Design the fixed anchor between a concrete pier and the adjustable base of an 80 kg sky survey mount. Measured rearward from the front M12 stud, on one line, the pier's two M12 bolts are at 50 and 120 mm, and a second M12 stud is at 214 mm. The base swings 3.2° each way about the front stud and is pushed sideways against the rear one; about 250 N can act on either stud. Nuts on the studs come down to 11 mm above the pier. A crossbar lies 30 mm in front of the front stud, and a jack's foot, 32 mm across, stands 256 mm behind it. The shelter is dusty and sometimes damp, and four are made a year.

Everything this part does happens along one line, so it is a flat strip, 254 × 50 × 10 mm, laser-cut from S235 and painted.

The thickness is set from both sides. The nuts above leave 11 mm, and the studs need thread: 10 mm gives M12 nearly six turns and still leaves 1 mm free. Tapping the studs into the plate means that nothing has to sit beneath it, so it lies flat on the pier.

The pier bolts pass through 13.5 mm holes, which leave 36.5 mm of steel across the strip. The plate runs from 20 mm in front of the front stud to 234 mm behind it. That keeps it 10 mm from the crossbar and 6 mm from the jack's foot. The corners are rounded to 10 mm.

CAD program (FreeCAD, mm):

```python
"""Pier plate: y runs rearward from the crossbar's front face, so the front stud is at y = 70; z = 0 on the pier."""

import FreeCAD as App
import Part
from FreeCAD import Vector


def grid(xs, ys):
    return [(x, y) for x in xs for y in ys]


CLEARANCE = {2: 2.4, 2.5: 2.9, 3: 3.4, 4: 4.5, 5: 5.5, 6: 6.6, 8: 9, 12: 13.5}
BASE_W = 40
REAR_BAR_Y = 376
LUG_REACH = 30
LUG_CORNER = 10
JACK_D = 12
AZIMUTH_REACH = 72
PIER_W = 50
PIER_SPAN = (50, 304)
PIER_T = 10
PIER_BOLTS = grid([0], (120, 190))
STUD_YS = (BASE_W + LUG_REACH, REAR_BAR_Y - BASE_W / 2 - AZIMUTH_REACH)


def above(points, z):
    """Places on a face that looks up."""
    return [Vector(x, y, z) for x, y in points]


def drill(shape, places, d, depth):
    return shape.cut([Part.makeCylinder(d / 2, depth, p, Vector(0, 0, -1)) for p in places])


def tap(shape, places, d, depth):
    """A metric thread."""
    return drill(shape, places, d, depth)


def clear(shape, places, d, depth):
    return drill(shape, places, CLEARANCE[d], depth)


def make_pier_plate():  # the fixed half of the polar alignment; two M12 bolts hold it on the pier
    y0, y1 = PIER_SPAN
    plate = Part.makeBox(PIER_W, y1 - y0, PIER_T, Vector(-PIER_W / 2, y0, 0))
    corners = [e for e in plate.Edges if abs(e.BoundBox.ZLength - PIER_T) < 1e-3]
    plate = plate.makeFillet(LUG_CORNER, corners)
    plate = tap(plate, above(grid([0], STUD_YS), PIER_T), JACK_D, PIER_T)
    plate = clear(plate, above(PIER_BOLTS, PIER_T), JACK_D, PIER_T)
    return plate


result = make_pier_plate()
Part.show(result)
```
